A toothed belt 30 mm wide (HTD 8M profile) forms each track of a small robot. At the front it turns round this wheel.
1. The driving sprocket has 20 teeth and its axis is at the same height. The upper run must stay level.
2. The wheel runs free on a fixed 8 mm axle, up to 110 rpm, on two 608 bearings (8 x 22 x 7) with a loose sleeve, 16 mm in diameter, between their inner rings.
3. Each belt run pulls with up to 190 N, the two at 47° to each other.
4. A 1.5 mm steel flange goes on each face, held by four M3 screws on a 34 mm circle.
5. The side plates are 44 mm apart, and collars must fit between.
6. Dry dust. 600 a year.

For a level upper run the idler needs the sprocket's pitch diameter, so it also has 20 teeth. Toothed 6061 pulley bar is sold in this profile, which leaves sawing, turning and tapping and needs no gear cutting.

I cut it 32 mm wide, so the belt has 1 mm at each flange and 6 mm remain to each side plate. A 22 mm seat, 7 deep, is turned into each end for a light press fit, with a lead-in. Between them a 17 mm bore clears the inner rings and the sleeve, and leaves a shoulder for the outer rings.

The two runs together load the wheel with 2 x 190 x cos 23.5° = 350 N, or 175 N a bearing, far below what a 608 carries. The M3 threads are 7.5 mm deep. On their 34 mm circle they keep 4.5 mm of metal to the bearing seat and about 3.4 to the nearest tooth groove.

The part in build123d (millimetres):

```python
"""Idler."""

import math
from functools import cache
from build123d import *

PITCH = {3: 0.5, 4: 0.7, 5: 0.8, 6: 1.0, 10: 1.5}
CORE = {3: 2.5, 4: 3.3, 5: 4.2, 6: 5.0}  # tap drills
LEAD_IN = 0.4
BEARING_D = 22
BEARING_W = 7
METAL_SEAT = BEARING_D - 0.005
BEARING_RELIEF = 17  # clears the inner ring
SIDES = (1, -1)  # the wheel's two faces, at +z and -z
BELT_PITCH = 8
BELT_LAND = 0.7
PULLEY_TEETH, PULLEY_W = 20, 32
PULLEY_PITCH_R = PULLEY_TEETH * BELT_PITCH / (2 * math.pi)
PULLEY_R = PULLEY_PITCH_R - BELT_LAND
GROOVE_DEPTH, GROOVE_MOUTH, GROOVE_R = 3.6, 3.0, 2.6  # HTD 8M
FLANGE_SCREW_R = 17
FLANGE_TAP = 7.5
ABOVE = (Align.CENTER, Align.CENTER, Align.MIN)


def seat(at, way, x=None):
    """A place at a point, with its z along a way."""
    return Plane(origin=at, z_dir=way, x_dir=x).location


def drilled(at, along, d, depth):
    with Locations(seat(at, along)):
        Cylinder(d / 2, depth, align=ABOVE, mode=Mode.SUBTRACT)


def drill_depth(d, depth):
    return depth + 2 * PITCH[d]


def tapped(at, along, d, depth):
    """A blind thread at its major diameter, and the tap drill's hole under it."""
    drilled(at, along, d, depth)
    drilled(at, along, CORE[d], drill_depth(d, depth))


def turned(profile, mode=Mode.ADD):
    """Revolves (diameter, z) corners about z."""
    with BuildSketch(Plane.XZ) as half:
        Polygon(*[(d / 2, z) for d, z in profile], align=None)
    revolve(half.sketch, axis=Axis.Z, mode=mode)


def bolt_circle(r, start=45):
    return [(r * math.cos(math.radians(start + 90 * k)), r * math.sin(math.radians(start + 90 * k))) for k in range(4)]


@cache
def pulley_section():
    """20-tooth HTD 8M pulley stock."""
    centre = PULLEY_R - GROOVE_DEPTH + GROOVE_R
    with BuildSketch() as groove:
        with BuildLine():
            Polyline((centre, -GROOVE_R), (PULLEY_R + 0.3, -GROOVE_MOUTH), (PULLEY_R + 0.3, GROOVE_MOUTH), (centre, GROOVE_R))
            ThreePointArc((centre, GROOVE_R), (centre - GROOVE_R, 0), (centre, -GROOVE_R))
        make_face()
    with BuildSketch() as section:
        Circle(PULLEY_R)
        with PolarLocations(0, PULLEY_TEETH):
            add(groove.sketch, mode=Mode.SUBTRACT)
    return section.sketch


FLANGE_TAPS = [((x, y, s * PULLEY_W / 2), (0, 0, -s)) for s in SIDES for x, y in bolt_circle(FLANGE_SCREW_R)]


def pulley_blank():
    extrude(pulley_section(), amount=PULLEY_W / 2, both=True)
    for at, along in FLANGE_TAPS:
        tapped(at, along, 3, FLANGE_TAP)


def seat_profile(face, inward, depth=BEARING_W, d=METAL_SEAT):
    """A 608 seat with its lead-in, from a face along z."""
    return [(d + 2 * LEAD_IN, face), (d, face + inward * LEAD_IN), (d, face + inward * depth)]


def solid(profile):
    return [(0, profile[0][1]), *profile, (0, profile[-1][1])]


IDLER_SEATS = [seat_profile(s * PULLEY_W / 2, -s) for s in SIDES]


@cache
def make_idler():
    with BuildPart() as idler:
        pulley_blank()
        Cylinder(BEARING_RELIEF / 2, PULLEY_W, mode=Mode.SUBTRACT)
        for profile in IDLER_SEATS:
            turned(solid(profile), Mode.SUBTRACT)
    return idler.part


result = make_idler()
```
